All cables from the control cabinet plug in at the back of the robot's base. This plate closes the opening there and carries the sockets.

From the opening's centre: it is 176 wide and 88 high, in a flat face of 210 by 130, with M6 threads at -70, 0 and +70 across and 55 above and below. To be fitted:

- power socket M50, nut 55 across flats behind
- two signal sockets M25, nuts 30
- air fitting M16, nut 19
- an M6 earth stud, pressed in
- behind the plate, a board of 62 by 76 on four M3 standoffs, 54 by 68 apart. Its backup cell, 14.5 by 25, faces the plate 12 right of and 10 below the board's centre, and is changed from outside. That hatch's lid has two M3 screws, 58 apart.

Plugs get yanked, and the hall is dusty. 120 a year.

The power socket goes in first, since its nut is 63.5 over the corners in an opening 88 high. At 55 left and 12 up, a corner of the nut would clear the opening's upper edge by only 0.25. The play in the socket's and the screws' holes is 0.55, and the edge is as cast, so the nut could foul it and keep the plate off its face. This hole is therefore 53 left and 10 up, which leaves 2.25 above the nut and 3.25 beside it, and still clears the other nuts. The signal sockets stand one above the other beside it, 40 apart, so both nuts can be turned. Air fitting and earth stud take the corner below. The board gets the right half, centred 52 from the middle.

A window of 26 by 44 in front of the cell lets fingers in, with the lid's two M3 holes above and below it.

The plate is 3 mm S235, laser-cut. That is six turns of M3 thread, enough for standoffs and lid without nuts, and the six M6 screws round the edge take a pull on a plug into the casting. At 206 by 128 it laps the opening by 15 to 20 all round. It is powder coated.

The model, in FreeCAD:

```python
"""Connector plate, seen from outside; the origin lies 68 below the opening's centre, on the casting's face."""

import math
import FreeCAD as App
import Part
from FreeCAD import Vector


def polar(r, angle, centre=(0, 0)):
    return (centre[0] + r * math.cos(math.radians(angle)), centre[1] + r * math.sin(math.radians(angle)))


def ring(circle, count, first=0, centre=(0, 0)):
    return [polar(circle / 2, first + 360 * k / count, centre) for k in range(count)]


def grid(dx, dy, centre=(0, 0)):
    return [(centre[0] + i * dx / 2, centre[1] + j * dy / 2) for i, j in ((-1, -1), (1, -1), (1, 1), (-1, 1))]


def plus(a, b):
    return (a[0] + b[0], a[1] + b[1])


CLEAR = {3: 3.4, 4: 4.5, 5: 5.5, 6: 6.6, 8: 9, 10: 11, 12: 13.5, 16: 17.5, 20: 22}
COVER_T = 3
BOX_W = 210
BOX_H = 136
BOX_MID = 68
BOX_SCREWS = [(y, BOX_MID + z) for y in (-70, 0, 70) for z in (-55, 55)]
SOCKETS = {"Power": (50, (-53, BOX_MID + 10)), "Encoder": (25, (-2, BOX_MID + 20)), "Signal": (25, (-2, BOX_MID - 20)), "Air": (16, (-70, BOX_MID - 31))}  # thread and place
EARTH_STUD = (-40, BOX_MID - 33)
BOARD_AT = (52, BOX_MID)
BOARD_HOLES = grid(54, 68)
CELL_AT = (12, 10)
CELL_WINDOW = (26, 44)
CELL_SPAN = 58


def pad(length, width, r, centre, thickness):
    block = Part.makeBox(length, width, thickness, Vector(centre[0] - length / 2, centre[1] - width / 2, 0))
    corners = [e for e in block.Edges if e.BoundBox.ZLength > thickness / 2]
    return block.makeFillet(r, corners)


BOARD_POSTS = [plus(BOARD_AT, hole) for hole in BOARD_HOLES]
CELL_HATCH = (BOARD_AT[0] + CELL_AT[0], BOARD_AT[1] - CELL_AT[1])
CELL_SCREWS = ring(CELL_SPAN, 2, 90, CELL_HATCH)
thickness = COVER_T
holes = [(CLEAR[6], BOX_SCREWS), *[(thread + 0.5, [at]) for thread, at in SOCKETS.values()], (6, [EARTH_STUD]), (3, BOARD_POSTS + CELL_SCREWS)]
windows = [pad(*CELL_WINDOW, 6, CELL_HATCH, thickness)]

piece = pad(BOX_W - 4, BOX_H - 8, 6, (0, BOX_MID), thickness)
for d, points in holes:
    for x, y in points:
        piece = piece.cut(Part.makeCylinder(d / 2, thickness + 2, Vector(x, y, -1)))
for window in windows:
    piece = piece.cut(window)

result = piece
Part.show(result)
```
